- Joins a linear motor's coil unit to the carriage table above it and leads the coil's heat, about 110 W, into the table.
- Datum: centre of the coil's top face, x along the travel.
- Coil top: a steel core, 140 x 44 mm, with eight M5 threads at x ±20 and ±60, y ±9. The screws come down from the table.
- Table underside: nominally 19 mm above the coil. Two 4 mm dowels at x ±40, y 0 stand out 6 mm; their pitch may err by 0.04 mm.
- Loads: 609 N along x, and 1 kN of magnetic pull downward.
- The coil must end up 0.8 mm above the 0.2 mm steel skin that covers the magnets, although coil, track and table all vary a little in height.
- The channel around it is 78 mm wide.
- 400 a year.

Heat and height shape this piece. It covers the whole steel core, 140 x 44 mm, because that is where the heat comes out. In 6061-T6 the drop through 19 mm is 110 × 0.019 / (167 × 0.140 × 0.044) ≈ 2 K, so the spacer hardly adds to the coil's temperature.

The 0.8 mm gap is what remains after several heights have been added up. Instead of holding each of them tightly, I mill the spacer from plate and leave its last facing cut until the stack has been measured.

The screws pass through 5.5 mm holes and clamp table, spacer and coil together; the magnets' pull is only 125 N on each. One dowel enters a reamed hole, 6.5 mm deep. The other enters a slot 1 mm longer than wide, so that the pitch error does not bind.

CAD program (FreeCAD, mm):

```python
"""Coil spacer. Its height sets the air gap."""

import math

import FreeCAD as App
import Part
from FreeCAD import Vector

CLEAR = {2.5: 2.7, 3: 3.4, 4: 4.3, 5: 5.5}
MOUTH, DRILL_POINT, REAM_STOCK = 0.3, 140, 0.2
DOWEL_FLOAT, DOWEL_PLAY = 1, 0.02  # along the slot, and across it
SEAT_Z = 14
TABLE_Z = 70
POLE = 10
TRACK_T = 4
MAGNET_T = 3
SKIN_T = 0.2
AIR_GAP = 0.8
COIL_H = 29
CORE_L = 14 * POLE
COIL_Z = SEAT_Z + TRACK_T + MAGNET_T + SKIN_T + AIR_GAP
COIL_SCREWS = [(x, s * 9) for s in (-1, 1) for x in (-60, -20, 20, 60)]
SPACER_W, SPACER_R, SPACER_H = 44, 3, TABLE_Z - COIL_Z - COIL_H
SPACER_DOWELS = [(-40, 0), (40, 0)]
SPACER_DOWEL_D, SPACER_DOWEL_DEPTH = 4, 6.5


def pilot(d, depth):
    """Diameter and full depth of the drill that goes before a reamer."""
    return d - REAM_STOCK, depth + 1


def point_length(d):
    return d / 2 / math.tan(math.radians(DRILL_POINT / 2))


def turned(outline):
    """A solid about z from its (radius, z) outline."""
    points = [Vector(r, 0, z) for r, z in outline]
    face = Part.Face(Part.makePolygon(points + points[:1]))
    return face.revolve(Vector(0, 0, 0), Vector(0, 0, 1), 360)


def reamed_hole(d, depth):
    """Cutter for a reamed hole, down from the origin."""
    r = d / 2
    drill_d, drill_depth = pilot(d, depth)
    return turned([
        (0, 0),
        (r + MOUTH, 0),
        (r, -MOUTH),
        (r, -depth),
        (drill_d / 2, -depth),
        (drill_d / 2, -drill_depth),
        (0, -drill_depth - point_length(drill_d)),
    ])


def slot_wire(width, z):
    """Outline of a slot along x, at height z."""
    x, r = DOWEL_FLOAT / 2, width / 2
    a, b = Vector(-x, -r, z), Vector(x, -r, z)
    c, d = Vector(x, r, z), Vector(-x, r, z)
    return Part.Wire([
        Part.LineSegment(a, b).toShape(),
        Part.Arc(b, Vector(x + r, 0, z), c).toShape(),
        Part.LineSegment(c, d).toShape(),
        Part.Arc(d, Vector(-x - r, 0, z), a).toShape(),
    ])


spacer = Part.makeBox(CORE_L, SPACER_W, SPACER_H, Vector(-CORE_L / 2, -SPACER_W / 2, 0))
spacer = spacer.makeFillet(SPACER_R, [e for e in spacer.Edges if e.BoundBox.ZLength > SPACER_H / 2])

for x, y in COIL_SCREWS:
    spacer = spacer.cut(Part.makeCylinder(CLEAR[5] / 2, SPACER_H, Vector(x, y, 0)))

hole = reamed_hole(SPACER_DOWEL_D, SPACER_DOWEL_DEPTH)
spacer = spacer.cut(hole.translated(Vector(*SPACER_DOWELS[0], SPACER_H)))

# The dowel's slot, with its lead-in
slot_width = SPACER_DOWEL_D + DOWEL_PLAY
slot = Part.Face(slot_wire(slot_width, 0)).extrude(Vector(0, 0, -SPACER_DOWEL_DEPTH))
lead_in = Part.makeLoft([slot_wire(slot_width, -MOUTH), slot_wire(slot_width + 2 * MOUTH, 0)], True, True)
for cutter in (slot, lead_in):
    spacer = spacer.cut(cutter.translated(Vector(*SPACER_DOWELS[1], SPACER_H)))

result = spacer.removeSplitter()
Part.show(result)
```
